Two people with tools, 450 kg in all, stand on this floor in a service basket raised to a tunnel roof; one of them, 100 kg, may stand right at an edge. Water and rock dust must run off. From the centre, with x forward, a slewing drive below holds the basket by six M16 bolts on a 160 mm circle, through a hub plate that lies under the floor to x = ±250 and y = ±265. Two ribs run lengthwise beneath at y = ±270. Ten 40 mm square posts are welded on top, centred at (0, ±480), (±540, ±480) and (±705, ±340), and an upright toe board wraps the floor's edge and touches the posts. A 14 mm cable to the basket's control comes up through the floor at (-560, 380). Twelve floors are needed a year.

The posts' outer faces set the size: 1,450 × 1,000 mm, so that the toe board lies against floor and posts together. The corners are cut off by 110 mm at 45°, which stays clear of the posts beside them.

The plate is 8 mm S235. Its edge stands 230 mm beyond a rib, so a 100 kg person there bends it with 981 × 0.23 = 226 N·m. Over a 300 mm strip that is about 71 MPa, well below yield, without more ribs.

Nine slots, 12 × 220 mm, drain the rear half. They lie between the ribs, so water falls clear, and they are narrow enough for boots. A 25 mm hole at (-560, 380) passes the control's cable, in a rubber grommet. Near the other three corners, slots of 12 × 50 mm drain the floor. EN 280 allows no opening in the floor that passes a 15 mm ball, as nuts and bolts would fall on people below; round drain holes of 25 mm would be 10 mm too wide, and drain no more. A small nut can still slip through a slot on its edge, which that rule accepts.

Six 17.5 mm holes pass the slewing drive's bolts. The whole outline is cut in one operation and needs no bending. Paint follows after the basket is welded. Smooth paint is slippery under water and rock dust, and the plate has no tread, so the top's last coat has grit in it. A 30 mm circle round each of the six bolt holes is masked from that coat, as grit under a bolt's head would crumble and let the bolt work loose.

CAD program (build123d, mm):

```python
"""Basket floor. A row of slots between its ribs drains the rear half. The last coat on its top has grit in it, but not under the bolts' heads."""

import math
from build123d import *

CLEAR = {4: 4.5, 6: 6.6, 8: 9, 10: 11, 12: 13.5, 16: 17.5, 20: 22, 24: 26}
SLEW_PCD = 160
BASKET_HALF = (725, 500)
BASKET_CORNER = 110
FLOOR_T = 8


def ring(pcd, count):
    return [(pcd / 2 * math.cos(a), pcd / 2 * math.sin(a)) for a in (math.pi * (2 * k + 1) / count for k in range(count))]


def mirrored(*half):
    """The corners of a symmetric outline from those of its right half, bottom to top."""
    return [*half, *((-x, *rest) for x, *rest in half[::-1])]


def rectangle(x0, x1, y0, y1, r=0):
    return [(x0, y0, r), (x1, y0, r), (x1, y1, r), (x0, y1, r)]


def outline(corners):
    """A face through corners (x, y) or (x, y, radius)."""
    face = Face(Wire.make_polygon([c[:2] for c in corners]))
    for x, y, radius in (c for c in corners if len(c) > 2 and c[2]):
        face = face.fillet_2d(radius, [face.vertices().sort_by_distance((x, y, 0))[0]])
    return face


def prism(corners, z0, z1, on=Plane.XY, mode=Mode.ADD):
    extrude(on.offset(z0).location * outline(corners), z1 - z0, dir=on.z_dir, mode=mode)


def plate(t, corners):
    prism(corners, -t / 2, t / 2)


def windows(*outlines, on=Plane.XY, reach=300):
    extrude([on.offset(-reach).location * outline(c) for c in outlines], 2 * reach, dir=on.z_dir, mode=Mode.SUBTRACT)


def rounds(d, z0, z1, *points, on=Plane.XY, mode=Mode.ADD):
    """Cylinders along the plane's normal, on its origin if no points are given."""
    with Locations(*(on.location * Pos(x, y, (z0 + z1) / 2) for x, y in points or [(0, 0)])):
        Cylinder(d / 2, abs(z1 - z0), mode=mode)


def holes(d, *points, on=Plane.XY, span=(-300, 300)):
    rounds(d, *span, *points, on=on, mode=Mode.SUBTRACT)


def slots(x0, count, pitch, width, y0, y1):
    return [rectangle(x0 + k * pitch - width / 2, x0 + k * pitch + width / 2, y0, y1, 0.4 * width) for k in range(count)]


def basket_edge():
    (a, b), c = BASKET_HALF, BASKET_CORNER
    return [(a - c, -b), (a, c - b), (a, b - c), (a - c, b)]


with BuildPart() as part:
    plate(FLOOR_T, mirrored(*((*p, 5) for p in basket_edge())))
    holes(CLEAR[16], *ring(SLEW_PCD, 6))
    holes(25, (-560, 380))  # for the control's cable
    windows(*slots(-560, 2, 1120, 12, -405, -355), *slots(560, 1, 0, 12, 355, 405))  # drains at the other three corners
    windows(*slots(-220, 9, 55, 12, 400, 620), on=Plane.XY.rotated((0, 0, 90)))

result = part.part
```
